Halfway through winding a foil coil, an air duct 12 mm deep and 86 mm wide has to be formed at its front and back ends, and this part makes one side wall of a duct. At that stage the coil measures 122 x 242 mm with 18 mm corner radii; one part lies at each of the four corners, and the next 13 mm of foil and paper is wound over it under tension, tight against the flanks. The winding is 310 mm high, and resin is later poured on its ends, which must not run down beside the duct. The part stays between live turns at up to 155 °C. There are three coils in a transformer and 600 transformers a year, so 7,200 parts; the project has no budget for moulds or press tools.

A constant section that must insulate, stay stiff under winding tension and bear 155 °C points to pultruded glass-polyester, in a grade rated for that heat, sawn to length. The section isn't a catalogue one, so it needs a pultrusion die, and the wish for no tooling is missed here. The die serves 7,200 x 0.31 m = 2.2 km a year.

The section is a crescent. Its inner face has the 18 mm radius of the turns below, and its outer face has the same radius moved 12 mm outward, so the foil goes round the corner as gently as before. The flat face, 12 mm deep, is the duct's wall, 43 mm from the coil's centre line.

Toward the flank the crescent thins out, so the coil gets no wider. I cut the tail off at about 0.6 mm, because a feather edge would break.

At 310 mm long it is level with the winding and closes the floor for the resin. It is alike from end to end, so turning it over suits it to all four corners.

CAD program (CadQuery, mm):

```python
"""Inner duct stick."""

import math

import cadquery as cq

LIMB = 86
STACK = 186
PAD_T = 4
WEDGE_T = 3
CLAMP_IN = STACK / 2 + PAD_T
COIL_H = 334
MARGIN = 12                                 # from the conductor to the coil's end
WINDING_H = COIL_H - 2 * MARGIN
BORE_X, BORE_Y, BORE_R = 45, CLAMP_IN + WEDGE_T, 2
FORMER_T = 3
FORMER_END = 8
FORMER_X, FORMER_Y, FORMER_R = BORE_X + FORMER_T, BORE_Y + FORMER_END, BORE_R + FORMER_T
SECONDARY_T = 26
DUCT = 12

build = SECONDARY_T / 2                     # what is wound on the former before the duct
radius = FORMER_R + build
side_x = FORMER_X + build
inner_y = FORMER_Y - FORMER_R               # centres of the corner arcs
outer_y = inner_y + DUCT
tail_y = inner_y + radius / 4               # the stick's tail stops short of a feather edge

tail_angle = math.asin((tail_y - inner_y) / radius)
inner_mid = (tail_angle + math.pi / 2) / 2
outer_mid = math.pi / 4

stick = (
    cq.Workplane("XY")
    .moveTo(LIMB / 2, inner_y + radius)
    .lineTo(LIMB / 2, outer_y + radius)
    .threePointArc(
        (LIMB / 2 + radius * math.cos(outer_mid), outer_y + radius * math.sin(outer_mid)),
        (side_x, outer_y),
    )
    .lineTo(side_x, tail_y)
    .lineTo(LIMB / 2 + radius * math.cos(tail_angle), tail_y)
    .threePointArc(
        (LIMB / 2 + radius * math.cos(inner_mid), inner_y + radius * math.sin(inner_mid)),
        (LIMB / 2, inner_y + radius),
    )
    .close()
    .extrude(WINDING_H / 2, both=True)
)

result = stick
```
